A robot's forearm is an aluminium tube, 80 mm outside, that has to be joined to the wrist's housing. Design the piece between them.

Datum is the housing's face, where the tube also ends. The housing has a 57 mm pilot bore 3.5 mm deep, eight M3 threads 8 mm deep on a 64 mm circle, and a 3 mm dowel hole on the same circle, midway between two threads. The tube's end is bored to 74 mm for 21 mm. One countersunk M3 hole in its wall, 10 mm from the end and in line with the dowel hole, is there to set the angle.

The wrist must come off later, by a key put through a 30 mm hatch in the tube whose near edge is 27 mm from the face; don't reach past 25 mm. Wires with plugs pass the middle, so leave at least 45 mm. The joint sees 36 N m, in bending or twist. 500 a year.

The tube's wall is too thin for axial screws, so I make a ring that is bonded into the tube and screwed to the housing. It is 6061-T6 like the tube, turned off thick-walled tube, and 20 mm long without its spigot.

The outside is 73.92 mm, which leaves a 0.04 mm bond line all round. The bond covers π × 73.9 × 20 = 4,640 mm², so 36 N m of twist gives 0.2 MPa, far below what an epoxy carries. A radial M3 thread at 10 mm takes the screw that sets the angle while the glue cures.

A 56.96 mm spigot, 2.5 mm long, centres the ring in the housing, and a pressed dowel fixes its turn. The eight M3 screws go in from the tube's side, where the hatch gives access. Their heads sit in counterbores 2 mm deep, over 18 mm of metal. An M3 × 25 then has 7 mm in the housing's thread. The 51 mm bore lets the plugs through.

CAD program (build123d, mm):

```python
"""Forearm end."""

import math
from types import SimpleNamespace
from typing import NamedTuple
from build123d import *

PITCH = {2: 0.4, 2.5: 0.45, 3: 0.5, 4: 0.7, 5: 0.8, 6: 1, 8: 1.25, 10: 1, 12: 1, 16: 1.5}  # M10, M12 and M16 are fine threads
CLEAR = {2: 2.4, 2.5: 2.9, 3: 3.4, 4: 4.5, 5: 5.5, 6: 6.6, 8: 9}
HEAD = {2: 3.8, 2.5: 4.5, 3: 5.5, 4: 7, 5: 8.5, 6: 10, 8: 13}  # ISO 4762
DRILL_POINT = 140
SLIP = 0.04
BOND = 0.08
PIN = 0.01
LEAD = 0.4  # lead-in chamfer
LARGE = SimpleNamespace(
    name="Large", d=116, axis=74, top=137, reach=64, flank=18, crotch=1.5, cap_d=96, cap_circle=106,
    wall=4, branch_bore=92, pilot=94, rim_bore=99, cap_seat=112.6, pad_top=41.5,
    m=4, screws=12, circle=102, screw_length=35, face_thread=12.5, plate=4, hub_d=50,  # output face
    gear_d=110, gear_top=28, race_d=87, flex_d=62, ring_d=85, ring_circle=77, ring_screws=16,  # size 25 gear
    cam=26, cam_flange=50, cam_circle=42, cam_m=3, web=(38, 45), seal=(35, 45, 5),
    tube=(19, 22), tube_press=0.05, shaft_bore=24, bearing=(30, 42, 7), front=11, rear=74, shoulder_d=32,
    stator_d=76, shrink=0.13, stack=(53, 70), winding=3, rotor_d=45, slots=18, lead_hole=6,
    rotor_key=(3, 12), key_depths=(1.8, 1.4), circlip=(30.3, 1.5, 3.6, 5.2),  # DIN 6885 A, in shaft and hub; DIN 471: groove, thickness, back, lugs
    support_d=82, support_flange=98, support_lip=9, support_circle=91, support_m=3,
    brake_d=63, brake_h=16, brake_circle=56, brake_seat=29, flats=27.5, encoder_seat=27,
    encoder_d=(34, 38, 46), motor_track_r=21, standoff=25, standoff_circle=70, board_d=94, bundle=6.2,
    output_chip="iC-MU150", master_pole=1.5,  # the output's read head, and the pole width that it is made for
)
SMALL = SimpleNamespace(
    name="Small", d=80, axis=54, top=100, reach=48, flank=12, crotch=2, cap_d=62, cap_circle=71,
    wall=3.5, branch_bore=55, pilot=57, rim_bore=65, cap_seat=76.8, pad_top=35,
    m=3, screws=8, circle=64, screw_length=25, face_thread=8, plate=3, hub_d=31,  # output face
    gear_d=70, gear_top=19, race_d=52, flex_d=36, ring_d=50, ring_circle=44, ring_screws=8,  # size 14 gear
    cam=19, cam_flange=30, cam_circle=25, cam_m=2, web=(26.5, 31.5), seal=(20, 26, 4),
    tube=(10, 12.5), tube_press=0.04, shaft_bore=13.5, bearing=(17, 26, 5), front=7, rear=52, shoulder_d=19,
    stator_d=50, shrink=0.1, stack=(39, 47), winding=3.5, rotor_d=28, slots=12, lead_hole=4.5,
    rotor_key=(2, 6), key_depths=(1.2, 1), circlip=(18, 1.2, 2.5, 3.9),  # DIN 6885 A, in shaft and hub; DIN 471: groove, thickness, back, lugs
    support_d=54, support_flange=64, support_lip=5, support_circle=59, support_m=2.5,
    brake_d=38, brake_h=11, brake_circle=33, brake_seat=16.6, flats=15.8, encoder_seat=15.5,
    encoder_d=(29, 31, 37), motor_track_r=17.25, standoff=18, standoff_circle=44, board_d=62, bundle=3.9,
    output_chip="iC-MU", master_pole=1.28,  # the output's read head, and the pole width that it is made for
)
SPIGOT = 2.5
CAP_RING = 3
CAP_WALL = 1.5
GASKET, GASKET_SQUEEZE = 3, 1  # closed-cell EPDM sponge: 40 N a screw seat the cap ring on the rim, and it bows 0.04 between them
DOWEL = 3
ROTOR_OVER = 0.5
MOTOR_HEAD_H = 1.2
MOTOR_GAP = 0.5
OUTPUT_HEAD_H = 1
OUTPUT_GAP = 0.3
ENCODER_H = 1.6
MASTER_PAIRS, TRACK_SPACING = 32, 3.6  # of the iC-MU series and its axial code discs
for _s in (LARGE, SMALL):
    _s.rim = _s.top - CAP_RING
    _s.cap_floor = _s.top - CAP_RING - CAP_WALL - GASKET + GASKET_SQUEEZE
    _s.skirt = _s.gear_top + _s.m + 1
    _s.back = _s.rear + _s.bearing[2] + 1.5
    _s.board = _s.back + _s.standoff
    _s.rotor = _s.stack[0] - ROTOR_OVER, _s.stack[1] + ROTOR_OVER
    _s.clips = _s.rotor[0] - _s.circlip[1], _s.rotor[1]
    _s.land = _s.web[1] + 2
    _s.motor_track = _s.board - MOTOR_HEAD_H - MOTOR_GAP
    _s.track = _s.board - OUTPUT_HEAD_H - OUTPUT_GAP
    _s.master_r = MASTER_PAIRS * _s.master_pole / math.pi
    _s.nonius_r = _s.master_r - TRACK_SPACING
    _s.shaft_end = _s.track - ENCODER_H - 0.4
    _s.encoder_from = _s.back + _s.brake_h + 0.5
    _s.tube_seat = _s.tube[1] - 0.5
    _s.o_ring = _s.front + _s.bearing[2] / 2
    _s.service_d = HEAD[_s.m] + 0.7
    _s.edge_r = (_s.board_d - _s.bundle) / 2 - 1.7
    _s.lead_r = (_s.brake_d + _s.lead_hole) / 2 + 0.3
FOREARM_SEAT = 74
FOREARM_LAP = 20
END_WALL = 18
LARGE.brake_watts, SMALL.brake_watts = 16, 5  # to open; pulses then hold them open on a tenth of it


class Holes(NamedTuple):
    """Like holes, drilled into a face. kind: drill, tap or ream; head: a counterbore (d, depth); sink: a countersink's d."""

    face: Plane
    at: list
    d: float
    depth: float
    kind: str = "drill"
    through: bool = True
    head: tuple = None
    sink: float = 0
    angle: float = DRILL_POINT

    @property
    def drill(self):
        return round(self.d - {"drill": 0, "ream": 0.1, "tap": PITCH.get(self.d)}[self.kind], 2)

    @property
    def drill_depth(self):
        return self.depth + (0 if self.through else {"drill": 0, "ream": 1, "tap": 3 * PITCH.get(self.d, 0)}[self.kind])

    @property
    def point(self):
        return self.drill / 2 / math.tan(math.radians(self.angle / 2))


def level(z, way=1):
    """A face at height z that looks up, or down (its y then runs backward)."""
    return Plane((0, 0, z), (1, 0, 0), (0, 0, way))


def upright(x, way=1):
    """A face at x that looks along +x (its points are y, z) or along -x (-y, z)."""
    return Plane((x, 0, 0), (0, way, 0), (way, 0, 0))


def polar(r, angle):
    return r * math.cos(math.radians(angle)), r * math.sin(math.radians(angle))


def circle(d, count, start=0):
    return [polar(d / 2, start + 360 * k / count) for k in range(count)]


def sunk(m):
    """Counterbore for a socket cap screw."""
    return HEAD[m] + 0.5, m + 0.2


def corners(points):
    """For each corner (x, y, radius) of a closed outline: where its arc starts, its middle, and where it ends."""
    found = []
    for before, here, after in zip([points[-1], *points], points, [*points[1:], points[0]]):
        p, r = Vector(here[:2]), here[2] if len(here) > 2 else 0
        if not r:
            found.append((p, p, p))
            continue
        u, v = (Vector(before[:2]) - p).normalized(), (Vector(after[:2]) - p).normalized()
        half = math.acos(u.dot(v)) / 2
        found.append((p + u * r / math.tan(half), p + (u + v).normalized() * (r / math.sin(half) - r), p + v * r / math.tan(half)))
    return found


def outline(points, plane=Plane.XY):
    """A sketch from corners (x, y) or (x, y, radius)."""
    arcs = corners(points)
    with BuildSketch(plane) as sketch:
        with BuildLine():
            for (start, middle, end), following in zip(arcs, [*arcs[1:], arcs[0]]):
                if start != end:
                    ThreePointArc(start, middle, end)
                if end != following[0]:
                    Line(end, following[0])
        make_face()
    return sketch.sketch


def chamfered(points):
    """A half section (r, z) or (r, z, chamfer), with its chamfers drawn out."""
    found = []
    for before, here, after in zip([points[-1], *points], points, [*points[1:], points[0]]):
        p = Vector(here[:2])
        ends = [p + (Vector(q[:2]) - p).normalized() * here[2] for q in (before, after)] if len(here) > 2 else [p]
        found += [(q.X, q.Y) for q in ends]
    return found


def section(points):
    """The sketch of a half section, to be revolved about z."""
    return outline(chamfered(points), Plane.XZ)


def drill(*groups):
    """Cuts groups of holes into the piece that is being built."""
    for h in groups:
        side = [(h.sink / 2, 0), (h.d / 2, (h.d - h.sink) / 2)] if h.sink else [(h.d / 2, 0)]
        if h.head:
            side = [(h.head[0] / 2, 0), (h.head[0] / 2, -h.head[1]), (h.d / 2, -h.head[1])]
        side.append((h.d / 2, -h.depth))
        if h.drill_depth > h.depth:
            side += [(h.drill / 2, -h.depth), (h.drill / 2, -h.drill_depth)]
        tip = (0, -h.depth if h.through else -h.drill_depth - h.point)
        cutter = Solid.revolve(section([(0, 0), *side, tip]).face(), 360, Axis.Z)
        with Locations(*[h.face.location * Pos(*p) for p in h.at]):
            add(cutter, mode=Mode.SUBTRACT)


def face_screws(s):
    return circle(s.circle, s.screws, 180 / s.screws)


def forearm_end_section():
    spigot, r, room = (SMALL.pilot - SLIP) / 2, (FOREARM_SEAT - BOND) / 2, SMALL.pilot / 2 - 3
    return [(room, -SPIGOT, LEAD), (spigot, -SPIGOT, LEAD), (spigot, 0), (r, 0), (r, FOREARM_LAP, 0.8), (room, FOREARM_LAP, 0.8)]


def forearm_end_holes():
    return dict(
        screws=Holes(level(FOREARM_LAP), face_screws(SMALL), CLEAR[3], FOREARM_LAP, head=(sunk(3)[0], FOREARM_LAP - END_WALL)),
        dowel=Holes(level(0, -1), circle(SMALL.circle, 1), DOWEL - PIN, 4, "ream", False),
        lap=Holes(upright(FOREARM_SEAT / 2), [(0, FOREARM_LAP / 2)], 3, 7, "tap", False),
    )


with BuildPart() as end:
    revolve(section(forearm_end_section()))
    drill(*forearm_end_holes().values())

result = end.part
```
